- A quarter of the twelve-sided belt round a mobile robot. Each of its three faces carries a range sensor; the faces look out 30° apart.
- Datum: the robot's vertical axis; z = 0 is the deck's upper face.
- Deck: for each face, two M3 screws come from below, 247 mm from the axis and 30 mm to either side.
- Top plate: twelve flat edges 261.2 mm from the axis, from z = 52 to 60. The belt must end flush with its top and lean on it when pushed.
- Sensors: two 16 mm transducers, 26 mm apart, centred at z = 40; glued from behind.
- Neighbours: like segments meet it at the corners.
- Room: no farther out than 275 mm, measured square to a face.
- Visible, and knocked by shoes and chairs.
- Each robot has four, so 80 a year.

Knocks and an exposed finish call for a hard surface without paint: stainless 304, 1.5 mm thick, cut by laser, bent and polished. Three faces make a quarter circle with only two 30° bends, and the piece stays open enough for the press.

Its outer faces stand 263 mm from the axis. That leaves 0.3 mm to the top plate, so it slides up freely and then leans on the edge. Each face is 141 mm wide at the corners and 60 mm high.

Every face has its own foot, 100 mm wide and bent inward, with 2 mm reliefs so that the bend doesn't tear. The feet taper nowhere, yet can't meet: at their inner edge, 239 mm out, each face has 64 mm to either side and the foot uses 50.

Holes of 4.2 mm take pressed-in M3 nuts, and 16.2 mm holes the transducers. Each end is cut square, 0.5 mm short at mid-sheet, so the joint opens from 0.6 mm inside to 1.4 mm outside.

CAD program (CadQuery, mm):

```python
"""Sensor ring segment."""

import math
import cadquery as cq

SIDES = (-1, 1)
CLINCH_HOLE = 4.2  # self-clinching M3 nuts
TUB_TOP = 145
DECK_THICK = 5
DECK_TOP = TUB_TOP + DECK_THICK
TOP_APOTHEM, TOP_SIDES, TOP_THICK, TOP_Z = 263, 12, 8, 210
POST_LENGTH = TOP_Z - TOP_THICK - DECK_TOP
RING_SHEET, RING_RADIUS, RING_HIGH, RING_GAP = 1.5, 2, POST_LENGTH + TOP_THICK, 0.5
RING_FOOT, RING_RELIEF, RING_SCREW = (100, 24), 2, (30, 16)
SONAR_D, SONAR_SPACING, SONAR_Z = 16, 26, 40

RING_SCREWS = [(TOP_APOTHEM - RING_SCREW[1], side * RING_SCREW[0]) for side in SIDES]

half, step = RING_SHEET / 2, 360 / TOP_SIDES
middle = TOP_APOTHEM - half
inner = TOP_APOTHEM - RING_SHEET
bend = RING_RADIUS + RING_SHEET + 1
outer_radius = RING_RADIUS + RING_SHEET


def turned(x, y, angle):
    """A point turned about the ring's axis."""
    a = math.radians(angle)
    return (x * math.cos(a) - y * math.sin(a), x * math.sin(a) + y * math.cos(a))


# Three facets of bent sheet, with square ends
corner = math.tan(math.radians(step / 2))
end = middle * corner - RING_GAP
segment = (
    cq.Workplane("XY")
    .polyline([
        turned(TOP_APOTHEM, -end, -step),
        (TOP_APOTHEM, -TOP_APOTHEM * corner),
        (TOP_APOTHEM, TOP_APOTHEM * corner),
        turned(TOP_APOTHEM, end, step),
        turned(inner, end, step),
        (inner, inner * corner),
        (inner, -inner * corner),
        turned(inner, -end, -step),
    ])
    .close()
    .extrude(RING_HIGH)
)
segment = segment.edges("|Z").filter(lambda e: abs(e.Center().x - inner) < 0.01).fillet(RING_RADIUS)
segment = segment.edges("|Z").filter(lambda e: abs(e.Center().x - TOP_APOTHEM) < 0.01).fillet(outer_radius)

# Foot, bent inwards from the wall
foot = (
    cq.Workplane("XZ")
    .moveTo(TOP_APOTHEM - RING_FOOT[1], 0)
    .lineTo(TOP_APOTHEM - outer_radius, 0)
    .tangentArcPoint((TOP_APOTHEM, outer_radius), relative=False)
    .lineTo(TOP_APOTHEM, bend)
    .lineTo(inner, bend)
    .lineTo(inner, outer_radius)
    .tangentArcPoint((inner - RING_RADIUS, RING_SHEET), relative=False)
    .lineTo(TOP_APOTHEM - RING_FOOT[1], RING_SHEET)
    .close()
    .extrude(RING_FOOT[0] / 2, both=True)
    .cut(cq.Workplane("XY").pushPoints(RING_SCREWS).circle(CLINCH_HOLE / 2).extrude(RING_SHEET))
)
relief = (
    cq.Workplane("XY")
    .box(2 * RING_SHEET, RING_FOOT[0] + 2 * RING_RELIEF, bend, centered=(True, True, False))
    .translate((middle, 0, 0))
)
sonar = (
    cq.Workplane("YZ", origin=(middle, 0, SONAR_Z))
    .pushPoints([(side * SONAR_SPACING / 2, 0) for side in SIDES])
    .circle((SONAR_D + 0.2) / 2)
    .extrude(RING_SHEET, both=True)
)

for k in (-1, 0, 1):
    turn = ((0, 0, 0), (0, 0, 1), step * k)
    segment = (
        segment.cut(relief.rotate(*turn))
        .union(foot.rotate(*turn))
        .cut(sonar.rotate(*turn))
    )

result = segment
```
